- Job: the dark pupil of a toy robot's eye, the first thing a child picks at.
- It sits on a flat round boss, 17 mm across, of a white ABS eye. Datum: the middle of that flat.
- From the datum a white post, 5.3 mm across, stands 2.5 mm forward. It should stay visible as a highlight.
- A 2.1 mm hole in the boss, 4.8 mm above the datum, goes through its 1.5 mm wall. It can set the pupil upright. The same white serves both eyes, so a second such hole lies 74° round the datum, toward the outside of the head; it stays empty.
- The eye's rim lies 0.2 mm behind the flat, so nothing else may reach back past it.
- Round the boss the white's face lies 2.4 mm behind the flat, in an opening 36 mm across. The opening's middle is 5.8 mm from the datum, up and outward.
- Room: up to 32 mm across and 4 forward.
- Pull: 90 N straight out, with fingernails behind the edge.
- 120,000 a year, two to a robot.

Black ABS lets me use solvent cement on the ABS boss. The ring between the 17 mm boss and the 5.4 mm hole has about 200 mm², so 90 N loads the cement with 0.45 MPa. Nails behind one side only pull 14.2 mm off the middle: 1,280 N mm on the ring's section modulus of 480 mm³ adds 2.7 MPa, so its edge sees about 3.1 MPa. A sound solvent joint in ABS bears that too. No screw or snap is needed.

The disc is 28.4 mm across and 3 thick. Its back is flat, so it passes the rim with 0.2 mm to spare and gives a nail little to get behind there. Elsewhere a nail can get in: the edge overhangs the boss by 5.7 mm and stands 2.4 mm clear of the white. The front edge is rounded by 0.9 mm.

Round the hole the front face slopes down to 2.3 mm, so the post's end stands just proud of it and reads as a glint. A 1.95 mm peg reaches 2 mm back into the upper hole in the boss; in the other hole it would turn the pupil by 74°. It keeps the pattern upright: a fine ring and four short slots, at most 0.5 mm deep.

It is moulded with its face in the cavity and needs no slide.

CAD program (OpenSCAD, mm):

```openscad
/* Pupil. */

$fn = 96;

DRAFT = 0.6; // degrees, on the peg
PUPIL_R = 14.2;
PUPIL_T = 3;
PUPIL_PEG_R = 4.8;
GLINT_D = 5.3;

t = PUPIL_T;
bore_r = GLINT_D / 2 + 0.04;
top_r = PUPIL_R - 0.1;
edge_r = 0.9;

// A peg along z, d across at its tip and wider toward its root.
module post(x, y, root, tip, d, draft = DRAFT) {
    length = root - tip;
    translate([x, y, tip])
        cylinder(h = length, d1 = d, d2 = d + 2 * length * tan(draft));
}

// A slot along x, centred, with round ends.
module slot(length, width) {
    hull()
        for (side = [-1, 1])
            translate([side * (length - width) / 2, 0])
                circle(d = width);
}

module disc() {
    lean = atan((PUPIL_R - top_r) / t);
    edge_x = top_r - edge_r * (1 - sin(lean)) / cos(lean);
    steps = 24;

    rotate_extrude()
        polygon(concat(
            [[bore_r, 0], [PUPIL_R, 0]],
            // rounded top edge
            [for (i = [0 : steps])
                let (a = lean + (90 - lean) * i / steps)
                [edge_x + edge_r * cos(a), t - edge_r + edge_r * sin(a)]],
            [[7.7, t], [7.3, t - 0.5], [6.9, t - 0.5], [6.5, t],
             [3.4, t], [bore_r, t - 0.7]]
        ));
}

difference() {
    disc();
    for (a = [45 : 90 : 315])
        rotate([0, 0, a])
            translate([12.2, 0, t - 0.4])
                linear_extrude(height = 1)
                    slot(7, 1);
}
post(0, PUPIL_PEG_R, 0.5, -2, 1.95);
```
